Last gear and output shaft of a model-aircraft servo. Sizes in mm; heights from the top of the fixed hollow post it turns on.
- Post: 5.34 across; 6.4 foot below −3.25
- Sensor shaft inside the post: a 1.4 thick blade, 3 wide, up to 2.6; it must follow without lash
- Driven by 9 teeth, module 0.6, 22.5°, shift +0.35, 10 away, from −1.15 to 3.05; that gear's 13.2 wheel turns above
- Ball bearing, 6 bore, from 5.7 to 8.2
- Arm: 23-tooth spline, 5.8 over tips, 5.2 at roots, from 9.4 to 12.5; held by a 2.6 screw reaching down to 5.6
- Two fixed posts, radii 5.3 to 8.0, from 2.95 up, begin 103° either side of mid travel; stop the shaft at ±90°
- Room: 7.85 radius up to 3.0; above that the side walls lean in, to 7.28 from the axis at 5.35
- Stall 0.27 N m, with 41 N at the teeth; ratio 2.67; rod pulls 36 N sideways at 13.8
- 60,000 yearly

Wheel, shaft, spline and stop are one moulding in PA6-GF30, so no joint between them has to carry the 0.27 N m. The 24 teeth reach a radius of 7.66 mm, nearly filling the room, with a 3.8 mm face for the 41 N.

The bore is 5.4 mm, 0.06 over the post, in a 7.6 mm hub. The wheel is cored round the hub to a 1.3 mm web. Above it a collar stops 0.1 mm short of the bearing, and a 5.98 mm seat slips through.

The blade's slot is 0.25 mm clear all round. Four small ribs in it press 0.02 mm each on the blade: they turn it without lash, while the post and the ball bearing take the side load.

A 26° rib meets the fixed posts after 90°; at about 6.1 mm radius it takes 44 N at stall. The arm's screw forms its thread in a 2.05 mm pilot. A notch 0.5 mm deep sinks the gate's scar below the arm's seat.

The model, in CadQuery:

```python
"""Output gear. z = 0 is the hub's underside, 2.85 below the top of the fixed post.

The heights named below count from the underside of the servo's case, where the post's top is at 22.6.
The journal is that post, and the horn is the arm.
"""

import math
import cadquery as cq

LEAD_IN = 0.3
DECK_FLOOR = 18.3  # the floor that the fixed post stands on
INSIDE_R = 0.25
CLEAR = 0.2
MODULES = (0.3, 0.3, 0.4, 0.6)
TEETH = ((8, 42), (10, 43), (8, 31), (9, 24))  # pinion and wheel of each stage
FACES = (0.8, 1.3, 2.4, 3.8)  # of the wheels, all of it in mesh
MOTOR_CENTRES, PIN_CENTRES, OUTPUT_CENTRES = 7.5, 8, 10  # each from the centre pin
CENTRES = (MOTOR_CENTRES, PIN_CENTRES, PIN_CENTRES, OUTPUT_CENTRES)
PRESSURE_ANGLES = (20, 20, 20, 22.5)
SHIFTS = (0.5, 0.4, 0.5, 0.35)  # the pinions' profile shift in modules
ADDENDA = ((0.85, 1), (0.95, 1), (0.85, 1), (0.95, 0.95))  # in modules, cut back for tip lands of 0.3 module
FLANK_DEPTH = 0.75  # in modules under the shifted pitch circle, where the round root begins
BACKLASHES = (0.04, 0.04, 0.03, 0.025)
END_PLAY, GEAR_GAP = 0.1, 0.4  # at each thrust face, and between gears that pass over each other
SEAT_PLAY = 0.05  # under the first gear of the train
GEAR1_Z = DECK_FLOOR + CLEAR + SEAT_PLAY  # the undersides of the teeth
GEAR2_Z = GEAR1_Z + FACES[0] + GEAR_GAP
GEAR3_Z = GEAR2_Z + FACES[1] + GEAR_GAP
GEAR3_WHEEL_Z = GEAR3_Z + FACES[3] + GEAR_GAP
SLIP = 0.02  # parts that slide on by hand and only locate
JOURNAL_D = 5.4
JOURNAL_TOP = 22.6
OUTPUT_Z = GEAR2_Z  # the hub's underside
HUB_D, OUTPUT_RIM_R, OUTPUT_WEB, COLLAR_D = 7.6, 5.1, 1.3, 6.4
BEARING_BORE = 6
BEARING_Z = 28.3
SPLINE_TEETH = 23
SPLINE_D = 5.8
SPLINE_ROOT = 5.2
SPLINE_FOOT, SPLINE_TOP = 31.8, 35.1
GATE_NOTCH_W, GATE_NOTCH = 1.4, 0.5  # keeps the gate's scar under the horn's seat
STOP_ARC = 26
STOP_R = 6.9
STOP_H = 2.7
HORN_SCREW_L = 8
HORN_PILOT = 2.05
POT_SHAFT_D = 3
POT_BLADE = 1.4
POT_TOP = 25.2
POT_FLOAT = 0.25  # the blade's room all round in its slot in the output gear
POT_RIB_D, POT_RIB_Y, POT_RIB_L, POT_RIB_NOSE, POT_GRIP = 0.6, 0.9, 1.7, 0.5, 0.02  # each of four ribs in the slot presses POT_GRIP on the blade
OUTPUT_TEETH_TOP = GEAR3_WHEEL_Z - GEAR_GAP


def polar(r, degrees):
    return r * math.cos(math.radians(degrees)), r * math.sin(math.radians(degrees))


def level(z):
    """A workplane at height z that extrudes upward."""
    return cq.Workplane("XY", origin=(0, 0, z))


def turned(points):
    """A profile of (radius, height) points, revolved about the z axis."""
    return cq.Workplane("XZ").polyline(points).close().revolve(360, (0, 0), (0, 1))


def edges_at(body, z):
    """The circular edges at height z."""
    return body.edges("%CIRCLE").filter(lambda e: abs(e.Center().z - z) < 1e-4)


def rims_at(body, z, d):
    """The circular edges of diameter d at height z."""
    return edges_at(body, z).filter(lambda e: abs(e.radius() - d / 2) < 0.04)


def involute(angle):
    return math.tan(angle) - angle


def teeth(plane, stage, count, shift, addendum, phase):
    """An involute outline with fully round roots and a tooth at phase degrees; each gear gives half of the backlash."""
    module, alpha = MODULES[stage], math.radians(PRESSURE_ANGLES[stage])
    pitch_r = module * count / 2
    base_r, form_r, tip_r = pitch_r * math.cos(alpha), pitch_r + module * (shift - FLANK_DEPTH), pitch_r + module * (shift + addendum)
    thickness = module * (math.pi / 2 + 2 * shift * math.tan(alpha)) - BACKLASHES[stage] / 2

    def half(r):
        return math.degrees(thickness / (2 * pitch_r) + involute(alpha) - involute(math.acos(min(base_r / r, 1))))

    radii = [form_r + (tip_r - form_r) * k / 6 for k in range(7)]
    step = 360 / count
    outline = plane.moveTo(*polar(form_r, phase - half(form_r)))
    for k in range(count):
        middle = phase + k * step
        outline = (
            outline.spline([polar(r, middle - half(r)) for r in radii])
            .threePointArc(polar(tip_r, middle), polar(tip_r, middle + half(tip_r)))
            .spline([polar(r, middle + half(r)) for r in reversed(radii)])
            .tangentArcPoint(polar(form_r, middle + step - half(form_r)), relative=False)
        )
    return outline.close()


def toward_wheel(stage):
    """The way from a stage's pinion to its wheel, in degrees: the second stage runs back toward the motor."""
    return 180 if stage == 1 else 0


def wheel_of(plane, stage):
    """The wheel has a gap toward its pinion; its shift takes up what the centre distance and the pinion leave."""
    count, both, alpha = TEETH[stage][1], sum(TEETH[stage]), math.radians(PRESSURE_ANGLES[stage])
    working = math.acos(MODULES[stage] * both / 2 * math.cos(alpha) / CENTRES[stage])
    shift = both * (involute(working) - involute(alpha)) / (2 * math.tan(alpha)) - SHIFTS[stage]
    return teeth(plane, stage, count, shift, ADDENDA[stage][1], toward_wheel(stage) + 180 + 180 / count)


def serration(plane):
    """The outline of the horn's spline."""
    step = 360 / SPLINE_TEETH
    corners = ((SPLINE_D, -0.1), (SPLINE_D, 0.1), (SPLINE_ROOT, 0.42), (SPLINE_ROOT, 0.58))
    return plane.polyline([polar(d / 2, (k + part) * step) for k in range(SPLINE_TEETH) for d, part in corners]).close()


def sector(plane, r0, r1, a0, a1):
    middle = (a0 + a1) / 2
    return (
        plane.moveTo(*polar(r0, a0))
        .threePointArc(polar(r0, middle), polar(r0, a1))
        .lineTo(*polar(r1, a1))
        .threePointArc(polar(r1, middle), polar(r1, a0))
        .close()
    )


def pot_blade(z, length, grow=0.0):
    """The blade on the potentiometer's shaft, or its slot, which is larger all round."""
    flats = level(z).rect(POT_BLADE + 2 * grow, 2 * POT_SHAFT_D).extrude(length)
    return level(z).circle(POT_SHAFT_D / 2 + grow).extrude(length).intersect(flats)


face = FACES[3]
top, thrust, tip = OUTPUT_TEETH_TOP - OUTPUT_Z, JOURNAL_TOP + END_PLAY - OUTPUT_Z, SPLINE_TOP - OUTPUT_Z
slot_top = POT_TOP + 2 * CLEAR - OUTPUT_Z

# Wheel, cored from below round its hub
core = cq.Solid.makeCone(OUTPUT_RIM_R, OUTPUT_RIM_R - 0.1, face - OUTPUT_WEB, pnt=cq.Vector(0, 0, top - face))
hub = cq.Solid.makeCone(HUB_D / 2 - 0.1, HUB_D / 2, top - OUTPUT_WEB)
gear = wheel_of(level(top - face), 3).extrude(face).cut(cq.Workplane(obj=core)).union(cq.Workplane(obj=hub))
gear = edges_at(gear, top - OUTPUT_WEB).fillet(2 * INSIDE_R)

# Collar, the seat that slips into the bearing, spline, and the rib that meets the cover's stops
collar_top, foot = BEARING_Z - END_PLAY - OUTPUT_Z, SPLINE_FOOT - OUTPUT_Z
seat_r = (BEARING_BORE - SLIP) / 2
shaft = turned([
    (0, top),
    (COLLAR_D / 2, top),
    (COLLAR_D / 2, collar_top),
    (seat_r, collar_top),
    (seat_r, foot - LEAD_IN),
    (seat_r - (BEARING_BORE - SPLINE_D) / 2 + 0.02, foot),
    (0, foot),
])
spline_lead_in = turned([(SPLINE_ROOT / 2 - 0.1, tip), (SPLINE_D / 2 + 0.1, tip - LEAD_IN - 0.2), (SPLINE_D / 2 + 0.1, tip)])
gear = (
    gear.union(shaft)
    .union(serration(level(top)).extrude(tip - top))
    .cut(spline_lead_in)
    .union(sector(level(top), BEARING_BORE / 2, STOP_R, -STOP_ARC / 2, STOP_ARC / 2).extrude(STOP_H))
)

# Bore for the deck's journal, slot for the potentiometer's blade, pilot for the horn screw
gear = gear.cut(level(0).circle(JOURNAL_D / 2).extrude(thrust))
gear = rims_at(gear, 0, JOURNAL_D).chamfer(LEAD_IN / 2)
gear = gear.cut(pot_blade(thrust, slot_top - thrust, POT_FLOAT))
gear = gear.cut(level(tip).circle(HORN_PILOT / 2).extrude(-HORN_SCREW_L))
gear = rims_at(gear, tip, HORN_PILOT).chamfer(LEAD_IN)

# Four crush ribs with pointed noses turn the blade without lash
rib = turned([
    (0, -POT_RIB_NOSE),
    (POT_RIB_D / 6, -POT_RIB_NOSE),
    (POT_RIB_D / 2, 0),
    (POT_RIB_D / 2, POT_RIB_L),
    (0, POT_RIB_L),
]).val()
ribs = (
    level(slot_top - POT_RIB_L)
    .rarray(POT_BLADE + POT_RIB_D - 2 * POT_GRIP, 2 * POT_RIB_Y, 2, 2)
    .eachpoint(lambda loc: rib.moved(loc), True)
)
gear = gear.union(ribs)

# The gate lies in a notch in the shaft's end
gear = gear.cut(level(tip).center(-SPLINE_D / 2, 0).rect(SPLINE_D, GATE_NOTCH_W).extrude(-GATE_NOTCH))

result = gear
```
